A carriage on a small linear axis must be stopped softly at the end wall of its travel by two of these, side by side. Each sits in a plain 4 mm hole through an aluminium wall, 6.5 mm thick on most axes and 4 mm on one, with 7 mm free behind the thinner wall. The carriage should touch it 7 mm before the wall's face, and metal meets metal after 4 mm more at worst. The rail's flat top ends at the wall, 7 mm below the hole's axis. A belt opening begins 6 mm to one side of that axis, but lower, so that its rounded corner is 8.7 mm away, and the belt's edge passes 9.5 mm from that axis. The worst case is a 3.6 kg load that falls 161 mm onto the pair, which happens rarely. It goes in by hand from the carriage's side and must stay in without glue. We need 3,200 a year for a clean indoor machine.

The fall and the 4 mm of squeeze bring 3.6 x 9.81 x 0.165 = 5.8 J, so each bumper takes 2.9 J within 4 mm. That calls for a tough elastomer, and 3,200 a year suit an injection mould: TPU.

The head is 11 mm across, which leaves 3.2 mm to the belt opening at rest, and 7 mm high. Squeezed by 4 mm it swells to about 16 mm across on average, against the rail's top, almost to the opening's corner and to within some 1.5 mm of the belt. A dimple 4 mm deep in its face softens the first contact.

The stem is 4.3 mm thick, a press fit in the 4 mm hole. Dry TPU grips and swells as it is pushed, so the stem is wetted with alcohol, which then dries off. It has two barbs of 4.8 mm, one just behind where each wall thickness ends, so one bumper serves both walls. Long ramps face the tip for pushing in; steep backs hold. The stem is 9 mm long and stands 5 mm out behind the thin wall, inside the 7 mm there.

The mould parts under the head. The barbs stand out by only 0.25 mm and can be pulled from the soft stem's cavity. Whether the fall stays within the stroke must be tested, and also whether the swollen head stays off the belt and the wetted stem goes in by hand.

The model, in build123d:

```python
"""Bumper."""

from build123d import *

BEAM_EXTRA = 10  # here only the key of the thinner wall
CAST_R = 0.7
BOX_END_WALL = {0: 6.5, BEAM_EXTRA: 4}
BUMPER_D = 11
BUMPER_H = 7
BUMPER_RIM = 2.2
BUMPER_STEM_D = 4.3
BUMPER_STEM = 9
BARB_D, BARB_RAMP, BARB_BACK = 4.8, 1.4, 0.3  # one barb for each thickness of end wall
DOWN = (Align.CENTER, Align.CENTER, Align.MAX)


def turned(outline, rounded=()):
    """The half section of a round piece, as (radius, z); rounded: the corners that get a cast radius."""
    with BuildSketch(Plane.XZ) as section:
        Polygon(*outline, align=None)
        if rounded:
            fillet([section.vertices().sort_by_distance(corner)[0] for corner in rounded], CAST_R)
    return section.sketch


head, stem = BUMPER_D / 2, BUMPER_STEM_D / 2
barbs = [corner for wall in BOX_END_WALL.values() for corner in ((stem, -wall - BARB_BACK - BARB_RAMP), (BARB_D / 2, -wall - BARB_BACK), (stem, -wall))]
with BuildPart() as part:
    revolve(turned([(0, -BUMPER_STEM), (stem - 0.5, -BUMPER_STEM), *barbs, (stem, 0), (head, 0), (head, BUMPER_RIM), (head - 0.3, BUMPER_H), (0, BUMPER_H)]), Axis.Z)
    fillet(part.edges().sort_by(Axis.Z)[-1], 1.5)
    with Locations((0, 0, BUMPER_H)):  # a dimple softens the knock
        Cone(1.6, 2, BUMPER_H - 3, align=DOWN, mode=Mode.SUBTRACT)

result = part.part
```
